Job: upper shell of a toy robot's left thigh, joined to a lower shell at z = 0. Datum: the hip's spread axis (z); x outward, y toward the knee.

- Hip: an eye 7 mm thick, centred on z = 0 and bored 7.3 mm, with an 8 mm neck pointing inboard. The neck swings 45° away from the knee. A 7 × 2 mm rubber ring under the eye rests on the lower shell at z = −5.05 and pushes the eye up. The lower shell has a 7.15 mm socket there, 1 mm deep.
- Knee link: a tongue 8 mm wide, from y = 29.6 to 38.3 and up to z = 8.85, with a neck up to z = 7 leaving at y = 40. It must not rattle.
- A red jewel, 7.8 × 6.6 mm, shows through the top at x = 0.5, y = 30.6 to 37.2. It has a 1 mm flange.
- Armour above: a 4.8 mm post ending at z = 7.7 at (0, 16.5), and a 2.2 mm peg at (−3, 27).
- Screws: thread-forming, 2.3 × 8 mm. The lower shell passes one at (0, 0) and one at (0, 25), where it has a 5.05 mm recess, 1 mm deep, for a boss's tip.
- 50,000 a year.

Everything here seats along z, so the shell is drawn that way. It is an ABS injection moulding with 1.6 mm walls.

The hip's pivot is a 7.1 mm post moulded in one with the shell. It hangs from a 9 mm boss that meets the eye at z = 3.5, and runs down to z = −6.05, so its end sits 1 mm deep in the lower shell's socket. The pivot is then held at both ends, and a screw up its centre closes the joint against the ring. A second screw boss stands at y = 25.

Ribs take the tongue's two front corners, in a seat that narrows to 7.98 mm at the top of the 8 mm tongue. There are none at the rear because the jewel needs that room. The plain seat's grip is only 0.02 mm, less than the scatter of moulding, about ±0.05 mm on each piece, and would leave the loosest pair 0.08 mm of play. So each flank of the seat has a pointed crush rib, 0.1 mm high, at y = 30.3. The two raise the grip to 0.23 mm at the tongue's top, of which the loosest pair keeps 0.13 mm. The link comes in through the end wall with its tongue 2.5 mm low, its top at z = 6.35, and then rises into the seat, so the ribs begin above z = 6.5. They hold the tongue's front only. The lower shell's designer is asked for a second pair, also 0.1 mm high, over the full depth of that shell's seat at y = 37.4, so that the link can't turn. The jewel drops in from inside and its flange stops under the roof.

A cup at (0, 16.5) receives the armour's post on a 1.5 mm floor. A screw from inside holds it, out of sight.

The model, in build123d:

```python
"""Thigh upper left. Drawn as the right one, with x outward, and mirrored at the end: in the result outward is -x."""

import math
from functools import cache
from build123d import *

WALL = 1.6
DRAFT, FINE_DRAFT, SHUT_DRAFT = 1, 0.5, 3  # walls; ribs and bosses; openings where steel shuts on steel
LINE_W = 0.5
LINE_DEPTH = 0.3
EDGE_R = 0.7
PLAY, LEAD_IN = 0.2, 0.4  # in a running fit; chamfer on a pivot's end
RING_GAP = 1.55
RING_SHAFT = 7.1
CRUSH = 0.02  # on each side of a tongue or tab that its seat grips
PILOT_D = 1.9
CLEAR_D = 2.6
BOSS_D = 4.8
TUBE_D = 7.4
PEG_D = 2.2
PEG_PLAY = 0.2
SEAT, SEAT_FLOOR = 2.5, 1.5  # from the seam down to a screw's head in the lower shell, and the floor that a head clamps
RIB_T = 1.3
HIP_EYE_H = 7
HIP_NECK_W = 8
HIP_BOSS_D = 9
HIP_SPIGOT = 1
HIP_SPREAD = 45
HIP_BALL_R, HIP_BALL_SAG = 9.3, 1.4  # the lower half is drawn out by that factor
HIP_BALL = [(0, -HIP_BALL_R), (5.1, -9.1, 4), (7.4, -5.9), (7.1, -5.3), (8.1, -5.1), (HIP_BALL_R, -2, 7), (HIP_BALL_R, 1.4), (8.6, 1.6), (8.6, 2.4), (HIP_BALL_R, 2.6), (HIP_BALL_R, 5), (6.5, 8), (0, 8)]
HIP_BALL_ROOM = [(0, -7.7), (4.4, -7.5, 2.5), (7.5, -2, 5), (7.1, 4.2), (4.6, 7), (4.6, 9), (0, 9.1)]
THIGH_IN, THIGH_OUT, THIGH_END, THIGH_H = -6.5, 10.3, 40, 11.5
THIGH_PLAN = [(THIGH_IN, 5.5), (7.5, 5.5), (THIGH_OUT, 10), (THIGH_OUT, THIGH_END), (THIGH_IN, THIGH_END)]
THIGH_UPPER = (THIGH_PLAN, THIGH_H, [((0, 5.5, 7), (1, 5.5, 7), (0, 21, THIGH_H)), ((10.2, 22, 9), (10.2, 40, 9), (7, 40, THIGH_H)), ((10.3, 12, 5.5), (10.2, 21.5, 9), (7, 21, THIGH_H)),
                                     ((-6.4, 20, 10), (-6.4, 40, 10), (-5, 40, THIGH_H))])
THIGH_KEEL = ([(3, 15), (THIGH_OUT - 0.1, 15), (THIGH_OUT - 0.1, 33), (3, 33)], 15.4, [((0, 15, 11), (1, 15, 11), (0, 18.6, 15.4)), ((0, 33, 11), (1, 33, 11), (0, 28.6, 15.4))])
THIGH_SCREW, HIP_PILOT_END = (0, 25), 6.5
VENT_BROW, VENT_BROW_H = [(9.5, 15), (11, 17), (11, 34), (9.5, 35)], 2.8
THIGH_LINE_Y = 13
TONGUE_HALF = 4
TONGUE_NECK = (-3, 7)
TONGUE_FRONT = 29.6
TONGUE_GRIP_FRONT, TONGUE_GRIP_REAR, TONGUE_GRIP_X = 31.1, 36.2, 2.8  # ribs in the thigh grip its corners
CRUSH_RIB_Y, CRUSH_RIB_Z, CRUSH_RIB_GRIP = 30.3, 6.9, 0.09  # crush ribs: place, foot, and reach into the tongue there; the tongue slides in below them, then rises
LENS_X = 0.5
LENS = [(-1.8, 30.6), (1.8, 30.6), (3.9, 33), (3.9, 37.2), (-3.9, 37.2), (-3.9, 33)]
ARMOUR_SCREW, ARMOUR_SEAT, ARMOUR_PEG = (0, 16.5), 6.2, (-3, 27)
SIDE, PLAN = Plane.YZ, Plane.XY
FAR = 400


def outline(corners, inset=0.0):
    """A face through corners (u, v) or (u, v, radius), drawn in by inset."""
    if sum(a[0] * b[1] - b[0] * a[1] for a, b in zip(corners, [*corners[1:], corners[0]])) < 0:
        corners = corners[::-1]
    points, turns = [Vector(*c[:2]) for c in corners], []
    for k, point in enumerate(points):
        u, v = (point - points[k - 1]).normalized(), (points[(k + 1) % len(points)] - point).normalized()
        point += Vector(-u.Y - v.Y, u.X + v.X) * (inset / (1 + u.dot(v)))
        angle = math.atan2(u.cross(v).Z, u.dot(v))
        radius = corners[k][2] - math.copysign(1, angle) * inset if len(corners[k]) > 2 else 0
        if radius < 0.4:
            turns.append([point])
        else:
            run, sag = radius * math.tan(abs(angle) / 2), radius / math.cos(angle / 2) - radius
            turns.append([point - u * run, point + (v - u).normalized() * sag, point + v * run])
    edges = []
    for turn, following in zip(turns, [*turns[1:], turns[0]]):
        if len(turn) == 3:
            edges.append(Edge.make_three_point_arc(*turn))
        if (following[0] - turn[-1]).length > 1e-6:
            edges.append(Edge.make_line(turn[-1], following[0]))
    return Face(Wire(edges))


def rectangle(u0, v0, u1, v1):
    return [(u0, v0), (u1, v0), (u1, v1), (u0, v1)]


def polar(centre, radius, angle):
    return (centre[0] + radius * math.cos(math.radians(angle)), centre[1] + radius * math.sin(math.radians(angle)))


def turned(corners, angle, to=(0, 0)):
    """An outline turned about its origin, and moved."""
    return [(*polar(polar(to, c[0], angle), c[1], angle + 90), *c[2:]) for c in corners]


def pulled(sketch, start, end, plane=SIDE, draft=DRAFT, inset=0.0):
    """An outline extruded between two heights over a plane; it narrows by the draft, or widens if that is negative."""
    face = sketch if isinstance(sketch, Face) else outline(sketch, inset)
    base, way = plane.offset(start), plane.z_dir * math.copysign(1, end - start)
    solid = Solid.extrude(base * face, way * abs(end - start))
    flanks = [f for f in solid.faces() if abs(f.normal_at().dot(way)) < 0.5]
    return solid.draft(flanks, Plane(base.origin, z_dir=way), draft) if draft else solid


def post(at, diameter, start, end, plane=SIDE, draft=FINE_DRAFT):
    """A round boss or hole of that diameter at its start."""
    base = Plane(plane.from_local_coords((*at, start)), x_dir=plane.x_dir, z_dir=plane.z_dir * math.copysign(1, end - start))
    length = abs(end - start)
    if not draft:
        return Solid.make_cylinder(diameter / 2, length, base)
    return Solid.make_cone(diameter / 2, diameter / 2 - length * math.tan(math.radians(draft)), length, base)


def trunnion(at, diameter, start, end, plane=SIDE, draft=0):
    """A post with a lead-in chamfer on its end."""
    solid = post(at, diameter, start, end, plane, draft)
    return solid.chamfer(LEAD_IN, None, [solid.edges().filter_by(GeomType.CIRCLE).sort_by_distance(plane.from_local_coords((*at, end)))[0]])


def flared(corners, floor, mouth, plane=SIDE):
    """A seat that has its size at the floor, opens by the draft, and has a lead-in at its mouth."""
    lead = math.copysign(LEAD_IN + abs(mouth - floor) * math.tan(math.radians(FINE_DRAFT)), mouth - floor)
    return [pulled(corners, floor, mouth, plane, -FINE_DRAFT), pulled(corners, mouth - lead, mouth, plane, -45)]


def beyond(plane):
    """All that lies on the positive side of a plane."""
    return Solid.make_box(2 * FAR, 2 * FAR, FAR, Plane(plane.from_local_coords((-FAR, -FAR, 0)), x_dir=plane.x_dir, z_dir=plane.z_dir))


def faceted(block, wall=0.0, plane=SIDE, start=0.0, draft=DRAFT):
    """A drafted extrusion with facets, each cut through three points; with a wall, the room inside it."""
    corners, height, facets = block
    solid = pulled(corners, start, height - wall, plane, draft, wall)
    for p, q, r in facets:
        normal = (Vector(q) - Vector(p)).cross(Vector(r) - Vector(p)).normalized()
        normal *= math.copysign(1, normal.dot(plane.z_dir))
        solid = solid.cut(beyond(Plane(Vector(p) - normal * wall, z_dir=normal)))
    return solid


def blended(block, radius=EDGE_R, plane=SIDE):
    """A faceted block with all its outer edges rounded."""
    solid = faceted(block, radius, plane, -1).solid().offset_3d(None, radius)
    return solid.cut(beyond(Plane(plane.origin, z_dir=-plane.z_dir)))


def spun(corners, plane):
    """Half a turn of an outline (radius, y) about the y axis, on the positive side of a plane through that axis."""
    face = outline(corners) if plane is PLAN else outline(corners).rotate(Axis.Y, -90)
    return Solid.revolve(face, 180, Axis((0, 0, 0), (0, -1 if plane is PLAN else 1, 0)))


def joined(solids):
    solids = [s for shape in solids for s in shape.solids()]
    return Compound(solids[0].fuse(*solids[1:]).solids() if len(solids) > 1 else solids)


def shell(skins, rooms, inside=(), plane=SIDE):
    """A half shell: the skins less the rooms, in which bosses and ribs are left standing."""
    air = joined(rooms)
    if inside:
        air = Compound(air.cut(*inside).solids())
    proud = [s for feature in inside if plane.to_local_coords(feature).bounding_box().min.Z < -0.01 for s in feature.cut(beyond(plane)).solids()]
    return joined([joined(skins).cut(air), *proud])


def bosses(spots, top, seat=SEAT, plane=SIDE):
    """Screw bosses; their tips enter the other half and locate it."""
    return [post(at, BOSS_D, SEAT_FLOOR - seat, top, plane, -FINE_DRAFT) for at in spots]


def pilots(spots, depth, seat=SEAT, plane=SIDE):
    return [post(at, PILOT_D, SEAT_FLOOR - seat, depth, plane) for at in spots]


HIP_RING_SEAT = HIP_EYE_H / 2 + RING_GAP  # the ring lies under the hip block's eye, and presses it on the upper boss
HIP_POST_END = HIP_RING_SEAT + HIP_SPIGOT
HIP_SEAT = HIP_POST_END + SEAT_FLOOR


def thigh_openings(upper):
    """The slot in which the hip block's neck spreads, and the mouth for the knee link."""
    edge = HIP_NECK_W / 2 + 0.07
    far_edge = turned([(-13, -edge), (-4, -edge)], HIP_SPREAD)
    slot = [(-4, edge), (-13, edge), (-13, -6), *far_edge]
    height = abs(TONGUE_NECK[upper]) + 0.1
    half = TONGUE_HALF + height * math.tan(math.radians(SHUT_DRAFT))
    mouth = rectangle(-half, THIGH_END - WALL - 1, half, THIGH_END + 0.8)
    return [pulled(slot, 0, HIP_EYE_H / 2 + PLAY, PLAN, SHUT_DRAFT), pulled(mouth, 0, height, PLAN, SHUT_DRAFT)]


def lens_window():
    return pulled(turned(LENS, 0, (LENS_X, 0)), THIGH_H - WALL - 0.2, THIGH_H, PLAN, DRAFT, -0.15)


def armour_holes():
    return [post(ARMOUR_SCREW, CLEAR_D, ARMOUR_SEAT, ARMOUR_SEAT + SEAT_FLOOR, PLAN, 0), post(ARMOUR_PEG, PEG_D + PEG_PLAY, THIGH_H - WALL - 1, THIGH_H, PLAN, 0)]


def tongue_grips(upper):
    """Ribs that close on the knee link's tongue in front and on both flanks; the end wall holds its shoulders. The jewel takes the room of the upper rear pair."""
    front, half = TONGUE_FRONT - RIB_T, TONGUE_HALF + RIB_T
    ribs = [rectangle(THIGH_IN, front, -TONGUE_GRIP_X, TONGUE_GRIP_FRONT), rectangle(TONGUE_GRIP_X, front, half, TONGUE_GRIP_FRONT), rectangle(TONGUE_HALF, front, THIGH_OUT, TONGUE_FRONT)]
    if not upper:
        ribs += [rectangle(THIGH_IN, TONGUE_GRIP_REAR, -TONGUE_GRIP_X, THIGH_END - 1), rectangle(TONGUE_GRIP_X, TONGUE_GRIP_REAR, half, THIGH_END - 1)]
    seat = flared(rectangle(CRUSH - TONGUE_HALF, TONGUE_FRONT + 2 * CRUSH, TONGUE_HALF - CRUSH, THIGH_END), THIGH_H - WALL, 0, PLAN)
    return joined([pulled(rib, 0, THIGH_KEEL[1], PLAN, -FINE_DRAFT) for rib in ribs]).cut(*seat).solids()


def crush_ribs():
    """A pointed rib on each flank of the tongue's seat, with a lead-in at its foot; the tongue crushes it to fit."""
    ribs = []
    for side in (1, -1):
        tip, root = side * (TONGUE_HALF - CRUSH_RIB_GRIP), side * (TONGUE_HALF + 0.3)
        rib = [(tip, CRUSH_RIB_Y), (root, CRUSH_RIB_Y - 0.4), (root, CRUSH_RIB_Y + 0.4)]
        ribs += [pulled(rib, CRUSH_RIB_Z, THIGH_H, PLAN, -FINE_DRAFT), pulled(rib, CRUSH_RIB_Z, CRUSH_RIB_Z - LEAD_IN, PLAN, 15)]
    return ribs


def thigh_half(blocks, upper, skins, inside):
    ball, room = (spun(profile, PLAN) for profile in (HIP_BALL, HIP_BALL_ROOM))
    if not upper:
        ball, room = (solid.transform_geometry(Matrix([[1, 0, 0, 0], [0, 1, 0, 0], [0, 0, HIP_BALL_SAG, 0]])) for solid in (ball, room))
    line = pulled(rectangle(THIGH_OUT - LINE_DEPTH, THIGH_LINE_Y, THIGH_OUT + 1, THIGH_LINE_Y + LINE_W), 0, THIGH_H + 1, PLAN, -DRAFT)
    return shell([ball, *[blended(block, plane=PLAN).cut(line) for block in blocks], *skins], [room, *[faceted(block, WALL, PLAN) for block in blocks], *thigh_openings(upper)], [*tongue_grips(upper), *inside], PLAN)


@cache
def make_thigh_upper_right():
    pivot = [trunnion((0, 0), RING_SHAFT, HIP_EYE_H / 2, -HIP_POST_END, PLAN, FINE_DRAFT), post((0, 0), HIP_BOSS_D, HIP_EYE_H / 2, HIP_BALL_R, PLAN, -FINE_DRAFT)]
    cup = post(ARMOUR_SCREW, TUBE_D, ARMOUR_SEAT, THIGH_H, PLAN, -FINE_DRAFT)
    with BuildPart() as half:
        add(thigh_half([THIGH_UPPER], True, [pulled(VENT_BROW, 0, VENT_BROW_H, PLAN, 5)], [*pivot, cup, *crush_ribs(), *bosses([THIGH_SCREW], THIGH_H, plane=PLAN)]))
        add(pilots([(0, 0)], HIP_PILOT_END, HIP_SEAT, PLAN) + pilots([THIGH_SCREW], THIGH_H - WALL, plane=PLAN), mode=Mode.SUBTRACT)
        add([lens_window(), *armour_holes(), post(ARMOUR_SCREW, BOSS_D + 0.25, ARMOUR_SEAT + SEAT_FLOOR, THIGH_H + 1, PLAN, -FINE_DRAFT)], mode=Mode.SUBTRACT)
    return half.part


build = make_thigh_upper_right()

with BuildPart() as piece:
    add(build.mirror(SIDE))

result = piece.part
```
